The start key of a floor robot is a long pill in its top, pressed by a fingertip with about 2 N and lit from below by lamps. It comes up through a slot of 38.5 × 7.5 mm in a deck whose underside is at height 74, and through a slightly larger slot in glass whose top is at 78.1 (heights from the floor); below it, at the slot's centre, a tactile switch with 0.3 travel has a stem 2.4 square from height 68.9 to 72.3, with a shoulder at its foot, and two screw bosses leave 16 mm of width between them. The key must not fall out or be held down by the deck, and 60,000 are made a year.

Light has to pass through this key, so it is moulded in tinted PC, which also stands up to fingertips. The pill measures 38 × 7 and leaves 0.25 mm all round in the slot, but 0.16 mm at the deck's underside, where the 0.65 radius at the pill's foot reaches in. Its top is at height 78.2, just proud of the glass, with a 0.4 edge radius.

A hollow shell with walls of 1.3 mm spreads the light and cools evenly, except at the socket, which fills the hollow's width. There the sides are 2.3 mm thick and cool last, and the top may show a slight sink. Under the deck, a flange of 42 × 11 keeps the key from coming out. The flange stops 0.3 mm short of the deck, so the deck never presses on the switch.

A square socket in the middle grips the stem and rests on its shoulder. Its mouth is 2.45 wide, and its draft narrows it to 2.38 at the stem's tip, a squeeze of 0.02 mm. A mouth of 2.4, the stem's own size, would narrow to 2.33 there, a squeeze of 3%, under which PC can crack in time and the key may stop short of the shoulder. If a finger presses one end, the other end of the flange rises to the deck and becomes the fulcrum, so the switch still closes. The gate is on the flange, out of sight.

The part in OpenSCAD (millimetres):

```openscad
// Control strip.

$fn = 96;

DRAFT = 1;
DEEP_DRAFT = 0.6;
TOP_Z = 78;
KEY_L = 38;
KEY_W = 7;
KEY_FLANGE = [72.3, 73.7];  // clear of the deck, so that the key is never held down
KEY_BOARD_Z = 63.4;
// the square stem of a 6 x 6 tactile switch
KEY_STEM = 2.4;
KEY_SHOULDER = 3.9;
BOARD_T = 1.6;

key_top = TOP_Z + 0.2;
ceiling = TOP_Z - 1.1;
flange_r = (KEY_W + 4) / 2;
cavity_r = (KEY_W - 2.6) / 2;
edge_r = 0.4;
corner_r = 0.65;
seat = KEY_BOARD_Z + BOARD_T + KEY_SHOULDER;
mouth = KEY_STEM + 0.05;  // the draft takes this up, and grips only the stem's tip
eps = 0.01;

// Half widths of the drafted walls at height z.
function wall(z) = KEY_W / 2 - (z - KEY_FLANGE[1]) * tan(DRAFT);
function cavity_wall(z) = cavity_r - (z - KEY_FLANGE[0]) * tan(DRAFT);

function arc(centre, r, from, to, n = 16) =
    [for (i = [0:n]) let (a = from + (to - from) * i / n) centre + r * [cos(a), sin(a)]];

// A half profile (distance from the middle, z) carried around a slot along y.
module pill(profile) {
    span = KEY_L - KEY_W;
    for (y = [-span / 2, span / 2])
        translate([0, y, 0])
            rotate_extrude()
                polygon(profile);
    rotate([90, 0, 0])
        linear_extrude(height = span, center = true)
            for (side = [0, 1])
                mirror([side, 0])
                    polygon(profile);
}

// A square block from z[0] to z[1] that narrows by the draft on the way.
module block(size, z, draft) {
    h = abs(z[1] - z[0]);
    translate([0, 0, z[0]])
        mirror([0, 0, z[1] < z[0] ? 1 : 0])
            linear_extrude(height = h, scale = 1 - 2 * h * tan(draft) / size)
                square(size, center = true);
}

module shell() {
    foot_z = KEY_FLANGE[1] + corner_r;
    edge_z = key_top - edge_r;
    cavity_z = ceiling - corner_r;
    difference() {
        pill(concat(
            [[0, KEY_FLANGE[0]], [flange_r, KEY_FLANGE[0]], [flange_r, KEY_FLANGE[1]]],
            arc([wall(foot_z) + corner_r / cos(DRAFT), foot_z], corner_r, 270, 180 + DRAFT),
            arc([wall(edge_z) - edge_r / cos(DRAFT), edge_z], edge_r, DRAFT, 90),
            [[0, key_top]]
        ));
        pill(concat(
            [[0, KEY_FLANGE[0] - eps], [cavity_wall(KEY_FLANGE[0] - eps), KEY_FLANGE[0] - eps]],
            arc([cavity_wall(cavity_z) - corner_r / cos(DRAFT), cavity_z], corner_r, DRAFT, 90),
            [[0, ceiling]]
        ));
    }
}

module key() {
    difference() {
        union() {
            shell();
            block(4.8, [TOP_Z - 1, seat], DEEP_DRAFT);  // socket for the switch's stem
        }
        block(mouth, [seat - eps, ceiling], DEEP_DRAFT);
    }
}

key();
```
